A tool holder's coolant pipe, 12 mm across, is kept in by this nut, which also closes the room of a 12x2 O-ring in a 15.3 mm bore below it. The nut goes into an M18x1 hole, 10 mm deep to the shoulder on which it is tightened to 8 N m, and may not stand out of the hole, where the spindle's gripper works. The pipe must be able to tilt by nearly 1° about a point 3.2 mm below that shoulder; the fitter's tube key has 3 mm blades, the coolant is at 20 bar, and 2,000 are wanted yearly.

With the thread given, the bore is the main choice. At 12.4 mm it leaves 0.2 mm a side round the pipe. The nut's far end is 13.2 mm from the pivot, so the pipe can tilt 0.9° before it touches, and the gap is still small enough to back up the O-ring.

The nut uses the full 10 mm of the hole and ends flush. Pressure over the whole 15.3 mm bore would push with 2 MPa x 184 mm² = 370 N, little for an M18 thread of that length. A slot 3 mm wide and 2 mm deep across the outer end takes the key without needing any room beside the nut.

It is turned and threaded from 303 stainless bar, then slotted. Chamfers of 0.7 mm at both ends start the thread.

The part in build123d (millimetres):

```python
"""Pipe nut."""

from build123d import *

NUT_D = 18
NUT_L = 10
NUT_BORE = 12.4
NUT_SLOT_W = 3
NUT_SLOT_DEPTH = 2
NUT_CHAMFER = 0.7

with BuildPart() as nut:
    with BuildSketch():
        Circle(NUT_D / 2)
    extrude(amount=NUT_L)
    chamfer(nut.edges().filter_by(GeomType.CIRCLE), NUT_CHAMFER)
    Hole(NUT_BORE / 2)
    with Locations((0, 0, NUT_L)):
        Box(2 * NUT_D, NUT_SLOT_W, 2 * NUT_SLOT_DEPTH, mode=Mode.SUBTRACT)

result = nut.part
```
